- Joins a robot's forearm tube to the output of its roll joint. 300 a year.
- Datum: the mouth at the joint, z along the forearm.
- Joint side: a flange 134 mm across enters 22 mm. At z = 11 it has twelve radial M6 threads, the first at 15°, and holes for four 8 mm coiled pins at 0, 90, 180 and 300°. A rubber band 1.5 mm thick covers the first 22 mm and ends flush with the joint's 150 mm barrel.
- Tube side: an 88.9 mm tube starts at z = 131. Its end is bored to 80.18 mm for 42 mm, with eight M5 countersunk screws 11 mm in, the first at 22.5°.
- Three cables of up to 3.5 mm run through the middle.
- Bending up to 580 N m, the joint bearing's limit; twist up to 204 N m.
- Visible, wiped clean.

Two round interfaces of very different size, 131 mm apart, ask for a hollow cone. Turned from bar, it would start as 8 kg of aluminium and end under 2 kg. A sand casting in A356 on a core comes close to shape, and the lathe finishes its outside and the socket.

The socket is bored 0.05 mm over the flange. Its floor leaves a 5 mm land for the flange to seat on. Outside, a 1.5 mm step takes the band. Countersunk holes clamp the flange, and the pin at 300° breaks the pattern, so the forearm fits in one position only.

At the other end a spigot 40 mm long enters the tube with 0.1 mm of play for adhesive. Its 8 mm wall holds the M5 threads. At that threaded section, 580 N m give about 24 MPa.

The 64 mm bore leaves the cables ample room. Large radii blend the cone at both ends, and paint finishes it.

The model, in build123d:

```python
"""Forearm root."""

import math
from types import SimpleNamespace as Sizes
from build123d import *

FOREARM = 760
SCREW = {3: (3.4, 0.5), 4: (4.5, 0.7), 5: (5.5, 0.8), 6: (6.6, 1), 8: (9, 1.25), 10: (11, 1.5), 12: (13.5, 1.75), 16: (17.5, 2)}  # clearance hole, pitch
SUNK_HEAD = {4: (8.96, 2.48), 5: (11.2, 3.1), 6: (13.44, 3.72), 8: (17.92, 4.96)}  # ISO 10642: diameter, height
PILOT_PLAY = 0.1
SEAM = 1
BAND_T = 1.5
SINK = 0.5
CLIP_ROOM = 1
SOCKET_PLAY, WIDE_SOCKET_PLAY, WIDE_SOCKET = 0.05, 0.1, 150  # a link slides onto its flange; the spring pins then take up the play
PIN_OVER = 0.1  # their holes are drilled so much over size, within H12: a coiled pin, 0.3 to 0.5 over when free, goes in and grips where two holes are 0.1 out of line
BEARING_W = 7
COVER_T = 9
BOARD_T = 1.6
SMALL_CLIP = Sizes(t=1.5, groove=28.6, slot=1.6, back=3.5, lug=5, lug_w=4, hole=2, gap=4.2)  # DIN 471 30 x 1.5
LARGE_CLIP = Sizes(t=2, groove=47, slot=2.15, back=5.1, lug=6.9, lug_w=5, hole=2.5, gap=6.3)  # DIN 471 50 x 2
SMALL_TRAIN = Sizes(name="Small", journal=30, bearing=42, hub=28, ring_seat=26, bore=20.5, tube=19.05, tube_bore=14, tube_end=17, support=23, clip=SMALL_CLIP,
                    brake=60, brake_h=18, brake_pcd=52, brake_screw=(3, 25), ring=38, post_pcd=75, post=3, post_h=35, board=90, board_hole=23, motor_pitch=7.62, key=6,
                    lead=2.2, lead_hole=2.4, lead_angles=(170, 180, 190, 200), cover_angles=(0, 90, 180, 270), plug_h=24)
LARGE_TRAIN = Sizes(name="Large", journal=50, bearing=65, hub=48, ring_seat=46, bore=35, tube=31.75, tube_bore=25, tube_end=30, support=37, clip=LARGE_CLIP,
                    brake=96, brake_h=22, brake_pcd=84, brake_screw=(4, 30), ring=62, post_pcd=120, post=4, post_h=40, board=150, board_hole=40, motor_pitch=20, key=10,
                    lead=4.2, lead_hole=4.6, lead_angles=(100, 110, 250, 260), cover_angles=(0, 60, 120, 240, 300), plug_h=8)


def drive_sizes(**given):
    """A drive's sizes, with its levels along the axis: z = 0 is its seat in the casting, and the output looks up."""
    d = Sizes(**given)
    d.gear, d.room = d, d.od + 1  # the drive whose gear and motor it has, and the casting's bore round them
    d.z_race = d.flange_t + d.brim_t
    d.z_spline = d.z_race + d.race_h + 1
    d.z_out = d.z_spline + d.spline_h
    d.z_wall = d.flange_t - BEARING_W - 2
    d.z_clip = d.z_wall + BEARING_W
    d.z_seal = d.z_clip + d.train.clip.t + CLIP_ROOM
    d.z_stack = d.z_wall - d.winding - 2
    d.z_cover = d.z_stack - d.stack - d.winding - 3
    d.z_brake = d.z_cover - COVER_T
    d.z_ring = d.z_brake - d.train.brake_h - 1
    d.z_board = d.z_brake - d.train.post_h
    d.z_tube = d.z_board - BOARD_T - 2
    return d


SMALL_MOTOR = dict(motor="Small", train=SMALL_TRAIN, flange_t=5, stator=70, stator_bore=51, rotor_bore=40, stack=18, winding=5, rim=2, pot=82, cover_screw=(3, 16), lead_r=32)
MEDIUM_MOTOR = dict(motor="Medium", train=LARGE_TRAIN, flange_t=8, stator=115, stator_bore=87, rotor_bore=72, stack=25, winding=6.5, rim=2.8, pot=131, cover_screw=(4, 16), lead_r=52.5)
MEDIUM = drive_sizes(name="Medium", **MEDIUM_MOTOR, size=40, ratio=120, od=170, pcd=158, bolts=12, bolt=(6, 50), brim_t=4, race=138, race_h=24, teeth=101.6,
                     spline=135, spline_h=17, out_pcd=120, out_bolt=(6, 40), floor=8, spigot=163, socket=24, radial=(6, 20), pin=(8, 14), seat_t=16)
ROLL_DRIVE = drive_sizes(name="Roll", **SMALL_MOTOR, size=32, ratio=100, od=142, pcd=132, bolts=12, bolt=(5, 40), brim_t=3, race=113, race_h=20, teeth=81.3,
                         spline=108, spline_h=14, out_pcd=96, out_bolt=(5, 30), floor=7, spigot=134, socket=22, radial=(6, 16), pin=(8, 14), seat_t=14)
FORE_TUBE = Sizes(d=88.9, wall=4.76, start=228, end=FOREARM - 125, screw=(5, 12), spigot=40)
TUBE_SCREWS = 8
TUBE_SCREW_AT = 11
SPIGOT_WALL = 8
TUBE_STOCK = 0.4
MOUTH_STOCK = 1.6


def housing_sizes(**given):
    """A joint housing's sizes: z runs along its barrel toward the cap, y along its branch, from where the two axes cross."""
    h = Sizes(**{"bulge": 0, "slant": 0, "kink": 0, "takes": None, "tube": None, "branch": None, "flare": None, "nub": None, "throat": 0, **given})
    h.seat = h.nose + h.drive.z_out - SEAM
    h.mouth = h.wall - MOUTH_STOCK
    h.boss = h.seat - h.drive.z_board + BOARD_T + h.post_h
    return h


ROLL = housing_sizes(name="Roll", drive=ROLL_DRIVE, r=75, wall=6, nose=-96, rim=36, kink=-31, slant=27, top=100, edge=14, post_h=65, bulge=19, corner=58, step=-68, blend=8,
                     takes=MEDIUM, end=112, end_r=90, branch=[(0, 56), (45, 70, 60), (79, 90, 15)], room=[(0, 51), (47, 65, 60), (73, 76, 6)])
ROOT_R, ROOT_L = ROLL.r, FORE_TUBE.start + ROLL.nose - SEAM
DOWN = (Align.CENTER, Align.CENTER, Align.MAX)
CUT = Mode.SUBTRACT


def bevelled(points):
    """The corners of an outline of (x, y) and (x, y, chamfer)."""
    out = []
    for k, p in enumerate(points):
        here = Vector(p[:2])
        ends = [here + (Vector(q[:2]) - here).normalized() * p[2] for q in (points[k - 1], points[(k + 1) % len(points)])] if len(p) > 2 else [here]
        out += [(e.X, e.Y) for e in ends]
    return out


def rounded(points):
    """The face inside an outline of (x, y) and (x, y, radius)."""
    edges, ends = [], []
    for k, p in enumerate(points):
        here = Vector(p[:2])
        a, b = ((Vector(q[:2]) - here).normalized() for q in (points[k - 1], points[(k + 1) % len(points)]))
        half, radius = math.radians(a.get_angle(b)) / 2, p[2] if len(p) > 2 else 0
        ends.append([here + way * (radius / math.tan(half)) for way in (a, b)])
        if radius:
            edges.append(Edge.make_three_point_arc(ends[-1][0], here + (a + b).normalized() * (radius / math.sin(half) - radius), ends[-1][1]))
    edges += [Edge.make_line(p[1], q[0]) for p, q in zip(ends, ends[1:] + ends[:1]) if (p[1] - q[0]).length > 1e-6]
    face = Face(Wire(edges))
    return face if face.normal_at().Z > 0 else -face


def half_section(points):
    """A turned piece's half section, from (radius, z) and (radius, z, chamfer)."""
    return Plane.XZ * rounded(bevelled(points))


def ring_section(inner, outer, low, high, chamfer=0):
    return half_section([(d / 2, z, chamfer) if chamfer else (d / 2, z) for d, z in ((inner, low), (outer, low), (outer, high), (inner, high))])


def holes(d, depth, *spots):
    """Holes that go down from each spot, along its -z."""
    with Locations(*spots):
        Cylinder(d / 2, depth, align=DOWN, mode=CUT)


def countersunk_holes(m, depth, *spots, sink=SINK):
    """For ISO 10642 screws; on a round face the head lies a little under the crown."""
    head, clear = SUNK_HEAD[m][0] / 2 + sink, SCREW[m][0] / 2
    tool = Solid.revolve(half_section([(0, 0.5), (head + 0.5, 0.5), (clear, clear - head), (clear, -depth), (0, -depth)]), 360, Axis.Z)
    with Locations(*spots):
        add(tool, mode=CUT)


def radial_spots(radius, count, z):
    """Places round a cylinder, half a pitch off the x axis, whose z points outward."""
    return [Rot(0, 0, (k + 0.5) * 360 / count) * Pos(radius, 0, z) * Rot(0, 90, 0) for k in range(count)]


def socket_spots(drive, radius):
    """The radial screws of a socket whose mouth is at z = 0."""
    return radial_spots(radius - BAND_T, drive.bolts, drive.socket / 2)


def pin_spots(drive, radius, z):
    """Four spring pins between a socket's screws. One stands a pitch off, so that the link goes on in one position only"""
    return [Rot(0, 0, angle) * Pos(radius, 0, z) * Rot(0, 90, 0) for angle in (0, 90, 180, 270 + 360 / drive.bolts)]


def socket_bore(drive):
    return (drive.spigot + (WIDE_SOCKET_PLAY if drive.spigot > WIDE_SOCKET else SOCKET_PLAY)) / 2


def socket_cuts(drive, radius, mouth):
    """The bore that takes a drive's output flange, the step for the gap band, and the radial holes for screws and pins."""
    bore = socket_bore(drive)
    add(mouth * Solid.revolve(half_section([(0, -1), (bore + 1.5, -1), (bore, 0.5), (bore, drive.socket), (0, drive.socket)]), 360, Axis.Z), mode=CUT)
    add(mouth * Solid.revolve(ring_section(2 * (radius - BAND_T), 2 * radius + 6, -1, drive.socket), 360, Axis.Z), mode=CUT)
    countersunk_holes(drive.radial[0], radius - bore + 1, *[mouth * spot for spot in socket_spots(drive, radius)])
    holes(drive.pin[0] + PIN_OVER, radius - bore + 1, *[mouth * spot for spot in pin_spots(drive, radius, drive.socket / 2)])


def tube_seat(tube):
    return tube.d / 2 - tube.wall + TUBE_STOCK


def spigot_radius(tube):
    return tube_seat(tube) - PILOT_PLAY / 2


def spigot_spots(tube):
    return radial_spots(spigot_radius(tube), TUBE_SCREWS, TUBE_SCREW_AT)


def root_outside():
    r = spigot_radius(FORE_TUBE)
    return [(ROOT_R, 0), (ROOT_R, 31, 50), (FORE_TUBE.d / 2, ROOT_L - 12, 70), (FORE_TUBE.d / 2, ROOT_L), (r, ROOT_L), (r, ROOT_L + FORE_TUBE.spigot - 1), (r - 1, ROOT_L + FORE_TUBE.spigot)]


def root_inside(past=0):
    bore, mouth = spigot_radius(FORE_TUBE) - SPIGOT_WALL, ROLL_DRIVE.spigot / 2 - 5
    return [(bore, ROOT_L + FORE_TUBE.spigot + past), (bore, ROOT_L - 8, 10), (44, ROOT_L - 35, 40), (mouth, 42, 30), (mouth, -past)]


with BuildPart() as root:
    revolve(Plane.XZ * rounded(root_outside() + root_inside()), Axis.Z)
    socket_cuts(ROLL_DRIVE, ROOT_R, Location())
    holes(FORE_TUBE.screw[0], SPIGOT_WALL + 1, *[Pos(0, 0, ROOT_L) * spot * Pos(0, 0, 0.2) for spot in spigot_spots(FORE_TUBE)])

result = root.part
```
